- Carries two 3 mm sensor cables from a lifting plate down through a fixed base plate, so that they bend only in a free loop below it.
- Datum: the lifting plate's underside, parked; x across, y back, z up. The plate rises 70 mm.
- Two blind M4 threads in the plate, at x = 0, y = 12 and 24.
- The fixed plate lies between z = -58.5 and -72.5. Its round notch, 32 mm across, is centred on x = 0, y = -2. Nothing may touch it.
- The cables run down on the side towards -y, in two nylon P-clips 10 mm wide, each with an M4 screw 11 mm from the cables' centre.
- Load: the cables' own weight, moved twice in each cycle.
- 200 a year.

What matters is where the cables leave the arm when the lift is up. The lower clip is centred at z = -143, so its lower edge is at -148. Raised by 70 mm, that edge is at -78, still 5.5 mm below the fixed plate. The free loop therefore never rubs in the notch. The leg is 150 mm long to carry this clip; the upper one sits at -60.

The load is tiny, so a 2 mm strip of stainless steel 304 is enough, laser-cut and bent once to an L. The inside radius equals the thickness. It needs no coating.

The strip is 24 mm wide. Its corners lie 12.65 mm from the notch's centre, which leaves 3.3 mm. The 32 mm foot has two clearance holes, so the arm can't swing round one screw. The clips' M4 threads are tapped straight into the sheet, 5 mm off the middle, so that both cables and screws stay inside the notch.

The part in CadQuery (millimetres):

```python
"""Cable arm. Origin: on top of the foot, in the plane of the face that carries the clips."""

import cadquery as cq

CLEAR = {4: 4.5, 5: 5.5, 6: 6.6, 8: 9}
ARM_W = 24
ARM_L = 150
ARM_FOOT = 32
ARM_T = 2
ARM_BEND = 2
ARM_CORNER = 3
ARM_FOOT_HOLES, ARM_CLIP_X, ARM_CLIP_Z = [(0, 12), (0, 24)], -6, (-60, -143)
P_CLIP_REACH = 8
CABLE_D = 3
ARM_CLIP_HOLES = [(ARM_CLIP_X + CABLE_D + P_CLIP_REACH, z) for z in ARM_CLIP_Z]

arm = (
    cq.Workplane("YZ")
    .polyline([(0, 0), (0, -ARM_L), (ARM_T, -ARM_L), (ARM_T, -ARM_T), (ARM_FOOT, -ARM_T), (ARM_FOOT, 0)])
    .close()
    .extrude(ARM_W / 2, both=True)
)
for corner, radius in (((0, 0, 0), ARM_BEND + ARM_T), ((0, ARM_T, -ARM_T), ARM_BEND)):
    arm = arm.edges(cq.selectors.NearestToPointSelector(corner)).fillet(radius)

arm = (
    arm.edges("(|Z and >Y) or (|Y and <Z)")
    .fillet(ARM_CORNER)
    .copyWorkplane(cq.Workplane("XY"))
    .pushPoints(ARM_FOOT_HOLES)
    .hole(CLEAR[4], ARM_T)
    .copyWorkplane(cq.Workplane("XZ"))
    .pushPoints(ARM_CLIP_HOLES)
    .hole(4, ARM_T)
)

result = arm
```
